The sight window of a molecular-beam chamber is a CF40 unit, but the port that faces the beam is CF63. One part must join them on a common axis.

- Datum: the chamber's port face. It has a recess 82.5 wide, a knife edge 77.2 across and eight 5/16-24 threads on a circle of 92.2. Washers there are 14.3 across.
- The window's flange is 70 across and has a recess of 48.3, a knife edge of 41.9 and six 1/4-28 bolts on a circle of 58.7. The bolts stand 9.5 proud of its sealing face.
- Both joints use copper gaskets 2 thick; each knife edge bites 0.3.
- The window's face may lie at most 55 from the datum, as the chamber's length is limited.
- The view through the window is 31 wide and must stay clear.
- Air pressure on the larger seal gives 470 N.
- 1e-9 mbar, baked at 120 °C, leak-tested with helium.
- Yearly number: 50.

A tube between two flanges would spend 30 mm on the flanges alone, then need more for nuts and a spanner, and it adds two welds. A single disc does the same in 17.5. It is turned from 304L, with a CF63 knife edge on the front and a CF40 one on the back.

This works because the two bolt circles do not meet. The large bolts' washers reach in to a radius of 38.95, and the window's flange ends at 35.

The window's six bolts go into tapped holes in the back. These lie inside the large seal, so they must be blind. The thread is 11 deep for bolts that enter 9.4. The drill's point ends 14.2 down, which leaves about 2.1 of steel before the vacuum.

The bore is 38.1. It clears the 31 view and leaves 1.6 of flat inside the small knife edge's foot. Two radial grooves in the front face let helium reach the large gasket. The small bolt pattern is turned 22.5° against the large one.

The model, in CadQuery:

```python
"""Reducer flange. Its front face is z = 0, which lies 0.1 outside the chamber's port face once bolted down; z points away from the chamber."""

from math import radians, tan
import cadquery as cq

UNF_5_16 = dict(d=7.94, core=6.9, clear=8.4)  # 5/16-24
UNF_1_4 = dict(d=6.35, core=5.5, clear=6.7)  # 1/4-28
CF63 = dict(d=114, thick=17.5, circle=92.2, bolts=8, thread=UNF_5_16, wall=82.5, tip=77.2)
CF40 = dict(d=70, thick=12.7, circle=58.7, bolts=6, thread=UNF_1_4, wall=48.3, tip=41.9)
KNIFE_DEPTH, RECESS_DEPTH = 0.65, 1.2
KNIFE_SLOPE, KNIFE_STEEP = 20, 60  # air side and vacuum side, from the face
KNIFE_ROOT = 0.5  # flat between the air side and the recess wall
FLANGE_CHAMFER = 0.5
MARK_W, MARK_DEPTH = 1.2, 0.35  # vee groove round each rim
LEAK_GROOVE_W, LEAK_GROOVE_DEPTH = 2, 0.6  # for the helium probe; its cutter stays above the knife tip
DRILL_POINT, HOLE_CHAMFER = 118, 0.3
MEDIUM_BORE = 38.1
REDUCER_TWIST = -22.5  # the reducer's small bolt pattern against its large one
REDUCER_TAPPED, REDUCER_DRILLED = 11, 12.5


def turned(*points):
    """A closed outline of (radius, height) in the XZ plane, revolved about Z."""
    return cq.Workplane("XZ").polyline(points).close().revolve(360, (0, 0, 0), (0, 1, 0))


def knife_profile(cf):
    """A gasket recess with its knife edge, as (radius, depth below the face)."""
    wall, tip = cf["wall"] / 2, cf["tip"] / 2
    at_wall = KNIFE_DEPTH + (wall - KNIFE_ROOT - tip) * tan(radians(KNIFE_SLOPE))
    foot = tip - (RECESS_DEPTH - KNIFE_DEPTH) / tan(radians(KNIFE_STEEP))
    return [(0, 0), (wall, 0), (wall, at_wall), (wall - KNIFE_ROOT, at_wall), (tip, KNIFE_DEPTH), (foot, RECESS_DEPTH), (0, RECESS_DEPTH)]


def knife_recess(cf, face=0, way=1):
    """The room of that recess, sunk from the face along way."""
    return turned(*[(r, face + way * depth) for r, depth in knife_profile(cf)])


def tapped_hole(thread, tapped, drilled, mouth=HOLE_CHAMFER):
    """The room of a blind tapped hole below z = 0."""
    major, core = thread["d"] / 2, thread["core"] / 2
    point = drilled + core / tan(radians(DRILL_POINT / 2))
    lead_in = [(major + mouth, 0), (major, -mouth)] if mouth else [(major, 0)]
    return turned((0, 0), *lead_in, (major, -tapped), (core, -tapped), (core, -drilled), (0, -point))


def blank_flange(cf):
    """A ConFlat blank with its sealing face on z = 0."""
    rim, middle = cf["d"] / 2, cf["thick"] / 2
    mark = turned((rim, middle - MARK_W / 2), (rim, middle + MARK_W / 2), (rim - MARK_DEPTH, middle))
    bolt_holes = (
        cq.Workplane("XY")
        .polarArray(cf["circle"] / 2, 0, 360, cf["bolts"])
        .circle(cf["thread"]["clear"] / 2)
        .extrude(cf["thick"])
    )
    leak_grooves = (
        cq.Workplane("XY")
        .polarArray(rim, 180 / cf["bolts"], 360, 2)
        .slot2D(cf["d"] - cf["wall"] + LEAK_GROOVE_W, LEAK_GROOVE_W)
        .extrude(LEAK_GROOVE_DEPTH)
    )
    return (
        cq.Workplane("XY")
        .circle(rim)
        .extrude(cf["thick"])
        .edges("%CIRCLE")
        .chamfer(FLANGE_CHAMFER)
        .cut(mark)
        .cut(knife_recess(cf))
        .cut(bolt_holes)
        .cut(leak_grooves)
    )


cf = CF63
twist = REDUCER_TWIST

hole = tapped_hole(CF40["thread"], REDUCER_TAPPED, REDUCER_DRILLED)
tapped_holes = (
    cq.Workplane("XY", origin=(0, 0, cf["thick"]))
    .polarArray(CF40["circle"] / 2, twist, 360, CF40["bolts"])
    .eachpoint(lambda loc: hole.val().moved(loc), True)
)
bore = cq.Workplane("XY").circle(MEDIUM_BORE / 2).extrude(cf["thick"])

result = (
    blank_flange(cf)
    .cut(bore)
    .cut(knife_recess(CF40, cf["thick"], -1))
    .cut(tapped_holes)
)
```
